This part holds the pivot of two shear blades in front of their hydraulic ram. It works in a fuel pool on the end of a robot arm, so keep it slim.

Zero is the mounting plate's face, Z forward along the ram, Y along the pivot.
- The plate offers M8 screws at x ±11, y ±23, reaching 13.5 mm in. The ram, 25 mm, comes through its centre.
- A crosshead 30 mm thick in Y, wider than the head in X, travels between z 13 and 105.
- The blades turn at z 145. They are 30.1 mm thick together, and 33.1 over their 35 mm bush flanges.
- The pivot pin is 25 mm, with a 31 mm head and a 30 mm washer, 56 mm apart.
- The blades cut 13 mm rebar in a notch at their root, which starts at z 168. The bar lies along Y, across both sides of the head.

At stall the blades pull the pin forward with 64 kN, and a cut tries to spread the sides. Two a year.

The head is a fork in tension, with its pin held at both ends. It is turned from 420 bar, 66 mm in diameter and 167 mm long, then slotted and bored on the mill and painted.

A slot 30.4 mm wide starts 7 mm above the plate and guides the crosshead. It is open sideways for the crosshead's ends. Round the pivot it widens to 33.3 mm for the bush flanges. A 26 mm bore lets the ram in.

The pin's hole has flat seats 56 mm apart, sunk into the round sides. Head and washer bear on them and keep the cheeks from spreading. The weakest section is beside the pin: about 260 mm² a cheek, so the pull alone gives 64,000 / 520 = 123 MPa.

Four M8 threads, 16 mm deep, lie in the thick of the cheeks. Each cheek also has a window 16 × 60 mm.

The cheeks end at z 167, 1 mm short of the root of the blades' notch, so that a 13 mm bar across both of them seats in it. Cheeks 5 mm longer would reach 4 mm past the root and keep the bar out. The short end leaves 9.5 mm of steel ahead of the pin's hole, in cheeks 11.35 mm thick at the seats: 64,000 / (4 × 9.5 × 11.35) = 148 MPa in shear, where even annealed 420 bears about 200.

The part in CadQuery (millimetres):

```python
"""Shear head. Z counts from the arm's wrist yaw axis, so the mounting plate's face, the brief's zero, lies at 720."""

import cadquery as cq

PLATE_TO = 720
HEAD_R = 33
HEAD_SLOT = 30.4
HEAD_SEAT = 28
HEAD_WINDOW = (755, 815)
SHEAR_PIVOT = 865
BLADE_PIN = 25
BUSH_FLANGE_T = 1.5
PIVOT_SLOT = HEAD_SLOT + 2 * BUSH_FLANGE_T - 0.1
HEAD_SCREWS = [(x, y) for x in (-11, 11) for y in (-23, 23)]
PITCH = 1.25


def span(plane, x0, x1, y0, y1, r):
    """A rounded rectangle on the plane, extruded both ways through the head."""
    outline = cq.Sketch().rect(x1 - x0, y1 - y0).vertices().fillet(r)
    return (
        cq.Workplane(plane)
        .center((x0 + x1) / 2, (y0 + y1) / 2)
        .placeSketch(outline)
        .extrude(2 * HEAD_R, both=True)
    )


# The cheeks end 1 mm short of the root of the blades' notch, so that a bar across them can seat in it
HEAD_PROFILE = [(13, PLATE_TO), (HEAD_R, PLATE_TO), (HEAD_R, SHEAR_PIVOT + 17), (HEAD_R - 5, SHEAR_PIVOT + 22), (0, SHEAR_PIVOT + 22), (0, PLATE_TO + 12), (13, PLATE_TO + 12)]

head = (
    cq.Workplane("XZ")
    .polyline(HEAD_PROFILE)
    .close()
    .revolve(360, (0, 0), (0, 1))
    .cut(span("YZ", -HEAD_SLOT / 2, HEAD_SLOT / 2, PLATE_TO + 7, SHEAR_PIVOT + 50, r=6.5))
    .cut(span("YZ", -PIVOT_SLOT / 2, PIVOT_SLOT / 2, SHEAR_PIVOT - 26, SHEAR_PIVOT + 50, r=6.5))
    .cut(span("XZ", -8, 8, *HEAD_WINDOW, r=5.5))
)

# Blade pin, with a seat in the outside of each cheek
pivot = cq.Workplane("XZ", origin=(0, 0, SHEAR_PIVOT))
head = head.cut(pivot.circle(BLADE_PIN / 2).extrude(2 * HEAD_R, both=True))
for s in (1, -1):
    head = head.cut(pivot.workplane(offset=s * HEAD_SEAT).circle(32 / 2).extrude(s * HEAD_R))

# Blind M8 threads, their core holes three pitches deeper
screws = cq.Workplane("XY", origin=(0, 0, PLATE_TO)).pushPoints(HEAD_SCREWS)
head = head.cut(screws.circle(8 / 2).extrude(16))
head = head.cut(screws.circle(6.8 / 2).extrude(16 + 3 * PITCH))

result = head
```
